Behind a floor robot's front window, a roof is needed over the lidar that also carries a 42 g camera and a 30 x 8 mm adhesive radio antenna. With the robot's centre on the floor as origin (x right, y forward), it rests at z = 57.9 on a 2 mm wall whose front runs through (-148, 76), (-101, 99), (-86, 106.8), (-54, 106.8), (60, 135) and (90, 140), with 2.2 mm screws at (-112, 89.6), (-40, 107.6) and (48, 128.2). The lidar's head turns below, up to z = 56. The camera's body sits at z = 59.5, its two screw ears at (±20, 145), z = 64.9, and its lower part hangs down in front of y = 150 over x = ±30. The bumper, pushed home, comes within 169 mm of the centre. Build rate: 500,000 a year.

The antenna rules out metal, and the load is only a light camera, so the hood is a flat ABS moulding 1.6 mm thick. Its underside clears the lidar's turning head by 1.9 mm, and its top lies at z = 59.5, where the camera's body rests.

The rear edge follows the supporting wall and covers its 2 mm thickness, so that dust from above does not fall into the lidar's space. The front edge is an arc of 167.5 mm radius, which stays clear of the bumper at full stroke. Small round ears widen the plate at the three screws.

A notch 60.6 mm wide, open to the front, lets the camera's lower part hang through with 0.3 mm at each side.

Two posts, 4.8 mm across, rise to the camera's ears at z = 64.9. Their screw holes are 6.2 mm deep and stop 0.8 mm above the underside. All features lie along one upright pull, and the mould needs no slides.

The part in CadQuery (millimetres):

```python
"""Sensor hood."""

import math
import cadquery as cq


def both_sides(*points):
    return [(side * x, y) for x, y in points for side in (1, -1)]


DRAFT = 0.6
PIN_DRAFT = 0.8
SMALL_PILOT, SMALL_CLEAR = 1.75, 2.5  # holes for the 2.2 tapping screw
DECK_R = 168.5
SLOT_Z = (39.5, 58.5)
SENSOR_WALL = [(-148, 76), (-101, 99), (-86, 106.8), (-54, 106.8), (60, 135), (90, 140)]  # back of the lidar's slot
HOOD_SCREWS = [(-112, 89.6), (-40, 107.6), (48, 128.2)]
CAMERA_SCREWS = both_sides((20, 145))


def level(z):
    return cq.Workplane("XY", origin=(0, 0, z))


def pilots(diameter, places, mouth, floor):
    """Cored holes for tapping screws: the diameter holds half way down."""
    radius = diameter / 2 + abs(floor - mouth) / 2 * math.tan(math.radians(PIN_DRAFT))
    return level(mouth).pushPoints(places).circle(radius).extrude(floor - mouth, taper=PIN_DRAFT)


def slot_floor(start, thickness, behind=0):
    """What lies between the back of the lidar's slot and the bumper."""
    wall = [(x, y - behind) for x, y in SENSOR_WALL]
    outline = [(-175, wall[0][1]), *wall, (SENSOR_WALL[-1][0], 180), (-175, 180)]
    return (
        level(start)
        .polyline(outline)
        .close()
        .extrude(thickness)
        .intersect(level(start).circle(DECK_R - 1).extrude(thickness))
    )


under = SLOT_Z[1] - 0.6
hood = (
    slot_floor(under, 1.6, behind=2)
    .union(level(under).pushPoints(HOOD_SCREWS).circle(3).extrude(1.6))
    .cut(level(under).center(0, (149.7 + 180) / 2).rect(2 * 30.3, 180 - 149.7).extrude(1.6))
    .union(level(under).pushPoints(CAMERA_SCREWS).circle(2.4).extrude(7, taper=DRAFT))
    .cut(pilots(SMALL_PILOT, CAMERA_SCREWS, under + 7, under + 0.8))
    .cut(level(under).pushPoints(HOOD_SCREWS).circle(SMALL_CLEAR / 2).extrude(1.6))
)

result = hood
```
